Under the sinking platform of a book bin stands one long coil spring. It must not bow sideways as books press it down; this part prevents that.

- Spring: 85 mm outside, 5 mm wire, 410 mm free. It works between 364 and 99 mm.
- It stands in a recess 5 mm deep in a 12 mm plywood floor. Within the coil, the floor may be cut 2 mm deeper.
- At the lowest point, the platform above the spring's middle stops 94 mm over the floor's top face.
- The coils must slide past without catching, and without noise in a reading room.
- The platform's load never rests on this part.
- Dry indoor use, 200 a year.

The spring's slenderness is 410 / 80 = 5.1, close to the 5.2 or so at which a spring between parallel plates bows out. Holding the lower coils from inside is enough.

A solid post of beech does it. It is easily turned, glues well to plywood and is quieter against steel coils than metal. Its 68 mm diameter leaves 3.5 mm all round inside the 75 mm bore.

The post is 96 mm long. Seven of these stand in the floor, and 89 rise above it, 5 short of the platform at its lowest. The fully pressed spring is then guided at full diameter over 84 of its 99 mm.

The top tapers by 5 mm on the radius over 10 mm of height, so descending coils are led on instead of landing on an edge. A 0.5 mm chamfer at the foot eases it into its glued seat.

The model, in CadQuery:

```python
"""Spring guide. It stands on z = 0, the bottom of its seat, 7 mm under the floor's top face."""

import cadquery as cq

LEAD_IN = 0.5
BIN_Z = 327
PROFILE = 35
FLOOR_T = 12
FLOOR_TOP = BIN_Z + PROFILE + FLOOR_T
PLATFORM_Z = 728
PLATFORM_TRAVEL = 265
TRACK_H = (PLATFORM_Z - PLATFORM_TRAVEL - FLOOR_TOP) / 2  # half the gap under the lowered platform: beside the spring, rails of this height on floor and platform meet and carry the load
COIL_GUIDE_D = 68
COIL_GUIDE_SEAT = 7
COIL_GUIDE_CONE, COIL_GUIDE_CONE_H = 5, 10  # the coils slide on over it
COIL_GUIDE_L = COIL_GUIDE_SEAT + 2 * TRACK_H

result = (
    cq.Workplane("XZ")
    .polyline([
        (0, 0),
        (COIL_GUIDE_D / 2, 0),
        (COIL_GUIDE_D / 2, COIL_GUIDE_L - COIL_GUIDE_CONE_H),
        (COIL_GUIDE_D / 2 - COIL_GUIDE_CONE, COIL_GUIDE_L),
        (0, COIL_GUIDE_L),
    ])
    .close()
    .revolve(360, (0, 0), (0, 1))
    .faces("<Z")
    .edges()
    .chamfer(LEAD_IN)
)
```
